- Keeps a small motor seated in its cradle on a robot's gearbox. Pupils take it off and put it on by hand, without tools.
- Datum: motor axis, z = 0 on the gearbox face. The motor lies toward minus z.
- Motor: front face against a collar in the cradle at z = -3, back face at z = -28, with a bush housing 10 mm across and 2.3 long in its middle. Two solder tabs stand out of one flat side at z = -25.5, with 12 mm clear between them.
- Cradle: two flat sides, 17.8 apart at z = 0, closing by 0.6 degrees a side toward the motor's back. It ends at z = -12.
- Each flat side has a hook 4.6 wide and 1.5 high. Its catching face is at z = -7.5, and it is 4.2 long, sloping away toward the back.
- Decks above and below, 22.5 apart.
- Load: 10 N along the axis when the robot is dropped on a desk. The motor must not rattle.
- Number needed: 2,000 a year.

A U-shaped clip answers this: a bridge behind the motor and two legs with windows over the hooks. I mould it in polycarbonate, which bears repeated snapping and creeps less under a standing load than ABS. Side jaws in the mould form the windows.

The legs are 1.6 thick and 11 wide, so they pass between the solder tabs with 0.5 on each side. To clear a hook, a leg spreads 1.5 over about 21 of length: 1.5 x 1.6 x 1.5 / 21² = 0.8% strain. The windows are 5 x 5, with a 4 mm web beyond them to pull on the hook.

The bridge widens to an eye, 14 x 18, round a 10.3 hole for the bush housing. Two pips, 0.6 high, press on the motor's back beside it. The legs are 0.2 short, so the bridge stays bowed and the motor cannot rattle. The 10 N bends the bridge most beside the hole: 45 N mm / 3.3 mm³ = 14 MPa, well within polycarbonate's strength.

CAD program (CadQuery, mm):

```python
"""Motor strap. As moulded. The bridge's inside is z = 0; its pips press on the motor's end cap, and its legs hook on the cradle."""

from math import radians, tan
import cadquery as cq

DRAFT = 0.6
SLOPE = tan(radians(DRAFT))
LEAD_IN = 0.3
CRADLE_FLATS = 17.8
HOOK_Z = -7.5
MOTOR_Z = -3
CAN_L = 20.5
CAP_L = 4.5
TAIL_D = 10
STRAP_T, STRAP_W, STRAP_BEND_R, STRAP_WEB = 1.6, 11, 1.5, 4
PIP_D, PIP_H, PIP_Y = 2, 0.6, 7  # two pips bear on the motor's end cap
STRAP_PRELOAD = 0.2  # hooked on, the bridge is bowed by this much: it holds the motor on its collar and turns the legs in on the cradle
STRAP_Z = MOTOR_Z - CAN_L - CAP_L - PIP_H + STRAP_PRELOAD
STRAP_L = HOOK_Z + STRAP_WEB - STRAP_Z
STRAP_WINDOW_W, STRAP_WINDOW_L = 5, 5
STRAP_HOLE_D, STRAP_EYE_W, STRAP_EYE_L = TAIL_D + 0.3, 14, 18  # round the motor's tail bush


def strap_profile(inset=0):
    """The strap's outside, or with an inset its inside; the legs lean out as the cradle does."""
    foot = CRADLE_FLATS / 2 + STRAP_T - inset - (STRAP_T - inset - STRAP_Z) * SLOPE
    tip = foot + (STRAP_L + STRAP_T - inset) * SLOPE
    bottom = inset - STRAP_T
    return (
        cq.Sketch()
        .polygon([(-foot, bottom), (foot, bottom), (tip, STRAP_L), (-tip, STRAP_L), (-foot, bottom)])
        .vertices("<Y")
        .fillet(STRAP_BEND_R + STRAP_T - inset)
    )


outside = cq.Workplane("XZ").placeSketch(strap_profile()).extrude(STRAP_W / 2, both=True)
inside = cq.Workplane("XZ").placeSketch(strap_profile(STRAP_T)).extrude(STRAP_W / 2, both=True)

side_top = STRAP_W / 2 - (STRAP_L + STRAP_T) * SLOPE
side = (
    cq.Workplane("YZ")
    .polyline([(-STRAP_W / 2, -STRAP_T), (STRAP_W / 2, -STRAP_T), (side_top, STRAP_L), (-side_top, STRAP_L)])
    .close()
    .extrude(CRADLE_FLATS, both=True)
    .edges("|X")
    .edges(">Z")
    .fillet(STRAP_BEND_R)
)

eye = cq.Workplane("XY").slot2D(STRAP_EYE_L, STRAP_EYE_W, 90).extrude(-STRAP_T)
hole = cq.Workplane("XY").circle(STRAP_HOLE_D / 2).extrude(-STRAP_T)
pips = (
    cq.Workplane("XY")
    .pushPoints([(0, -PIP_Y), (0, PIP_Y)])
    .eachpoint(cq.Solid.makeCone(PIP_D / 2, PIP_D / 2 - LEAD_IN, PIP_H))
)
window = cq.Workplane("XY", origin=(0, 0, STRAP_L - STRAP_WEB)).rect(2 * CRADLE_FLATS, STRAP_WINDOW_W).extrude(-STRAP_WINDOW_L)

result = outside.cut(inside).intersect(side).union(eye).cut(hole).union(pips).cut(window)
```
